- **Job:** one half of the stiff core of a hollow, rubber-coated ball on which an 8 kg home robot stands and drives.
- **Datum:** the ball's centre; z runs to this half's pole, and the other half meets it at z = 0.
- **Coat:** nitrile rubber, outside radius 85, at least 3.5 thick everywhere. It is pressed and cured hot on this part while a solid core fills the inside. The core leaves along z.
- **Joining ring:** outside radius 78.5, reaching from z = 0 to z = 8, bonded inside with a gap of about 0.1.
- **Load:** 79 N from the floor and 33 N from each of three drive wheels, at any point as the ball rolls.
- **Surroundings:** indoors; the coat must stay bonded.
- **Number:** 2,000 a year.

The part is a plain round cup, and 2,000 a year don't call for a set of drawing dies. It is spun from a round blank of aluminium 3003-H14, which is soft enough to form, and then primed for the rubber.

The outside radius is 81, which leaves 4 mm of rubber. The wall is 2 mm. Away from the joint, the floor's 79 N dents it by about 0.41 × 79 × 80 / (70,000 × 2²) = 0.009 mm, so the ball stays round under the wheels.

A true hemisphere would touch the joining ring only along a line. The inside therefore runs straight for the first 8 mm at radius 78.6, which gives the ring a cylindrical seat with 0.08 mm for adhesive. Nothing inside is undercut, so the moulding core draws out.

The 6 mm hole at the pole serves the spinning. The rubber fills it later.

CAD program (build123d, mm):

```python
"""Ball shell."""

import math
from build123d import *

BALL_R = 85
TREAD_T, BALL_WALL, HOOP_W, SPINNING_HOLE_D = 4, 2, 16, 6


def pins(places, d, start, end, draft=0, plane=Plane.XY, mode=Mode.ADD):
    """Round bosses along the plane's z: d across at start, and narrower by the draft toward end."""
    tip = d / 2 - abs(end - start) * math.tan(math.radians(draft))
    for x, y in places:
        foot = Plane(plane.from_local_coords((x, y, start)), plane.x_dir, plane.z_dir * math.copysign(1, end - start))
        add(Solid.make_cone(d / 2, tip, abs(end - start), foot) if draft else Solid.make_cylinder(d / 2, abs(end - start), foot), mode=mode)


def holes(places, d, start, end, draft=0, plane=Plane.XY):
    pins(places, d, start, end, draft, plane, Mode.SUBTRACT)


def ball_line(r, rim):
    """From the equator to the pole: straight over the hoop, then round."""
    knee = (math.sqrt(r ** 2 - rim ** 2), rim)
    Line((knee[0], 0), knee)
    RadiusArc(knee, (0, r), -r)
    return knee[0], 0


r = BALL_R - TREAD_T
with BuildPart() as shell:
    with BuildSketch(Plane.XZ):
        with BuildLine():
            Line(ball_line(r, HOOP_W / 2 + 0.2), ball_line(r - BALL_WALL, HOOP_W / 2))
            Line((0, r), (0, r - BALL_WALL))
        make_face()
    revolve(axis=Axis.Z)
    holes([(0, 0)], SPINNING_HOLE_D, 0, r + 1)

result = shell.part
```
